On the landing gear of a 30 kg drone, a horizontal tie tube meets each leg. The joint is split in the plane of both tube axes. Please design the half on the positive side of that plane; its mirror image closes the other side.

Datum: where the axes cross.
- Leg: 20 mm outside, running through, leaning 10° from square toward the tie.
- Tie: 16 mm outside, starting 12.6 mm from the leg's axis.
- Both tubes are cross-drilled square to the split plane for M3 bolts: the leg 5 mm up its axis, the tie 18.5 mm out.

A hard landing pulls or pushes with 120 N along the tie. Expect mud, stones and washing. The joint must grip both tubes without rattle. We build 2,000 of these halves a year.

Gripping without rattle needs clamping, so this half stops 0.4 mm short of the split plane. The pair therefore has a 0.8 mm gap, and the bolts close it on the tubes, not on each other.

Glass-filled nylon suits mud and washing, and 2,000 a year pays for a mould. Both tube seats open at the split plane, so the half draws straight off without slides.

A ring 24 mm across and 21 mm long holds the leg with a 2 mm wall. A 19.5 mm sleeve reaches 36 mm out along the tie, well past its bolt. The bolts through the drilled tubes carry the 120 N, so it doesn't depend on friction. Both bolt bosses end 12.2 mm above the plane, so one length of bolt fits both places. A flat ear, 24 mm across, stiffens the sleeve at the tie's bolt.

The part in OpenSCAD (millimetres):

```openscad
// Right tee half. Two halves close on leg and crossbar, with a bolt through each tube.

$fn = 96;
eps = 0.01;

M3_CLEAR = 3.4;
LEG_D = 20;
LEG_SPLAY = 10.2;
LEG_RAKE = 12;
CROSSBAR_D = 16;
TEE_RING_D = 24;
TEE_RING_L = 21;
TEE_L = 36;
TEE_BOLT_X = 18.5;
TEE_BOSS_Z = 12.2;
TEE_BOLT_UP = 5;
TEE_SLEEVE_D = 19.5;  // a wall that fills
TEE_GAP = 0.8;
TEE_EAR = [15, 24, 3];  // middle, diameter and height above the split plane of the ear round the crossbar's bolt; half the gap comes off, which leaves it 2.6 thick

TEE_LEAN = asin(cos(LEG_RAKE) * sin(LEG_SPLAY));
TEE_UP = [sin(TEE_LEAN), cos(TEE_LEAN), 0];
TEE_BOLTS = [TEE_UP * TEE_BOLT_UP, [TEE_BOLT_X, 0, 0]];  // through the leg, and through the crossbar

module peg(d, height, draft = 0) {
    cylinder(d1 = d, d2 = d - 2 * height * tan(draft), h = height);
}

module along_leg() {
    rotate([-90, 0, -TEE_LEAN]) children();
}

module along_crossbar() {
    rotate([0, 90, 0]) children();
}

difference() {
    union() {
        along_leg() cylinder(d = TEE_RING_D, h = TEE_RING_L, center = true);
        along_crossbar() peg(TEE_SLEEVE_D, TEE_L);
        translate([TEE_EAR[0], 0, 0]) peg(TEE_EAR[1], TEE_EAR[2], 2);
        for (at = TEE_BOLTS)
            translate(at) peg(8.4, TEE_BOSS_Z, 2);
    }
    along_leg() cylinder(d = LEG_D, h = 2 * TEE_RING_L, center = true);
    along_crossbar() peg(CROSSBAR_D, TEE_L + eps);

    // everything below the split plane
    translate([-50, -50, TEE_GAP / 2 - 50]) cube([100, 100, 50]);

    for (at = TEE_BOLTS)
        translate(at) peg(M3_CLEAR, TEE_BOSS_Z + eps);
}
```
